Two helium hose couplings stand side by side on a refrigerator's drive housing, one further out than the other. A brace between them is to share the casual side pulls of the hoses.
- Both couplings point the same way. Their axes are 49.65 mm apart.
- Each has a 25.4 mm thread above a 40 mm washer. One washer face is 29.5 mm higher than the other.
- A jam nut, 30 mm across flats and 6.5 mm high, goes on each thread and needs a flat seat.
- The brace goes on over both threads at once, after the couplings are tight.
- It holds no pressure. It is used indoors and handled at each hose change.
- 300 a year, without special tools.

Two flat seats at different heights call for a Z, which a laser and a press brake make from one 1.5 mm sheet. I use 304, which needs no coating that handling could chip.

The seats lie 29.5 mm apart in height, so both nuts clamp flat. The 26 mm holes leave 0.3 mm round each thread, enough for the brace to drop over both together. The upright web stands midway between the axes. Its bends have an inner radius of one thickness and start about 9.5 mm from the hole edges, so bending doesn't pull the holes oval. The 40 mm washers and the nuts' corners clear the bends too.

The strip is 38 mm wide with fully rounded ends, which leaves 6 mm of metal round each hole and no sharp corners near the hands. Rounded ends alone aren't enough, because the laser leaves the edges square and these can cut a finger. So they are broken by 0.3 mm on both faces, all round and in the holes, before the sheet is bent. Between the broken edge of the hole and its own flats, each nut still has a flat seat 1.7 mm wide.

The part in CadQuery (millimetres):

```python
"""Bracket."""

from math import hypot
import cadquery as cq

RETURN_AT = (-44, 23)
BOSS_H = 29.5
BRACKET_W, BRACKET_T, BRACKET_HOLE, BRACKET_SPAN = 38, 1.5, 26, hypot(*RETURN_AT)
BREAK = 0.3  # laser-cut edges are broken by so much, before bending

web, t = BRACKET_SPAN / 2, BRACKET_T
bracket = (
    cq.Workplane("XZ")
    .polyline([(-web, 0), (web - t / 2, 0), (web - t / 2, -BOSS_H), (3 * web, -BOSS_H), (3 * web, t - BOSS_H), (web + t / 2, t - BOSS_H), (web + t / 2, t), (-web, t)])
    .close()
    .extrude(BRACKET_W, both=True)
)
for x, z, r in ((web - t / 2, 0, t), (web + t / 2, t, 2 * t), (web - t / 2, -BOSS_H, 2 * t), (web + t / 2, t - BOSS_H, t)):
    bracket = bracket.edges("|Y").edges(cq.selectors.NearestToPointSelector((x, 0, z))).fillet(r)

outline = (
    cq.Workplane("XY", origin=(web, 0, 0))
    .slot2D(BRACKET_SPAN + BRACKET_W, BRACKET_W)
    .pushPoints([(-web, 0), (web, 0)])
    .circle(BRACKET_HOLE / 2)
    .extrude(2 * BOSS_H, both=True)
)

# The chamfer runs on from the flat seats' edges, round the bends and along the web
result = bracket.intersect(outline).faces("|Z").edges("not |Y").chamfer(BREAK)
```
